- Joins a floor-cleaning roller to its motor drive, and closes that end of the roller.
- Datum: end face of the roller's core, on its axis; outward is positive.
- Core: PVC, 21 mm across flats, with an 8 mm square bore. Four slots between radius 6.2 and the surface hold blades and bristles, which mustn't creep out.
- Chamber wall, with an opening for the drive: at 2.5 mm where it starts, 6 mm below the axis, and leaning in to 2.3 mm at 12.5 mm above the axis.
- Guard under the roller: its end wall stands at 2.2 mm, from 6 to 13 mm below the axis.
- Drive socket: 5.3 mm square at its mouth, 3.9 mm out; floor at 9.9 mm. The owner pushes the roller in and pulls it out blind.
- 1,200 rpm, up to 0.12 N m, with dust, hair and damp.
- Floor lies 18 mm below the axis. 100,000 a year.

Acetal keeps its size in damp, which matters to a part that is pressed in at one end and slides at the other. It is moulded in one piece.

- **Inward:** a square plug of 8.09 mm, 0.09 over the bore, is pressed 8 mm deep. Its last millimetre tapers so that it starts straight. The square carries the torque.
- **Middle:** a disc of 25 mm covers all four slots. At 2 mm thick it stands 0.3 mm off the leaning chamber wall at its top and, lower down, 0.2 mm off the guard, which it meets first if the roller drifts.
- **Outward:** a 5 mm square peg ends 8.5 mm out, so 4.6 mm of it sits in the socket and 1.4 mm remains to the floor. Rounded corners and a tapered tip help it find the socket blind.

Both squares are cored to even out the walls. With its 2.2 mm core, the peg sees about 5 MPa in shear at 0.12 N m.

CAD program (FreeCAD, mm):

```python
"""Drive end."""

import math

import FreeCAD as App
import Part
from FreeCAD import Vector

DRAFT = 1.0
TALL_DRAFT = 0.6  # of the peg
SQUARE = 5  # drive square of the roller
CORE_D = 21
END_T = 2
CORE_BORE = 8


def rect(side, r, z):
    """The outline of a square with round corners, centred on the z axis."""
    h = side / 2
    c = h - r
    k = c + r * math.sqrt(0.5)
    edges = []
    for i in range(4):
        turn = App.Rotation(Vector(0, 0, 1), 90 * i)
        a, b, m, e = [turn.multVec(Vector(x, y, z))
                      for x, y in ((h, -c), (h, c), (k, k), (c, h))]
        edges.append(Part.LineSegment(a, b).toShape())
        edges.append(Part.Arc(b, m, e).toShape())
    return Part.Wire(edges)


def prism(side, r, z0, z1, draft=DRAFT):
    """A square prism from z0 to z1; it narrows by the draft on its way."""
    if not draft:
        return Part.Face(rect(side, r, z0)).extrude(Vector(0, 0, z1 - z0))
    inset = abs(z1 - z0) * math.tan(math.radians(draft))
    return Part.makeLoft([rect(side, r, z0), rect(side - 2 * inset, r - inset, z1)], True, True)


def disc(d, z0, z1, draft=DRAFT):
    """A round prism from z0 up to z1; it narrows by the draft on its way."""
    inset = (z1 - z0) * math.tan(math.radians(draft))
    return Part.makeCone(d / 2, d / 2 - inset, z1 - z0, Vector(0, 0, z0))


PEG_L = 6.5


def roller_end():
    """The disc that shuts the slots, and the square plug that is pressed into the core."""
    body = disc(CORE_D + 4, 0, END_T)
    plug = prism(CORE_BORE + 0.09, 0.5, 0, -7, 0)
    tip = prism(CORE_BORE + 0.09, 0.5, -7, -8, 15)
    body = body.fuse(plug).fuse(tip).removeSplitter()
    return body.cut(disc(4.6, -8, 0))


end = roller_end()
peg = prism(SQUARE, 0.6, END_T, END_T + PEG_L - 1, TALL_DRAFT)
peg_tip = prism(SQUARE - 0.15, 0.6, END_T + PEG_L - 1, END_T + PEG_L, 15)
end = end.fuse(peg).fuse(peg_tip).removeSplitter()
end = end.cut(disc(2.2, 0, END_T + PEG_L - 1.5))

result = end
Part.show(result)
```
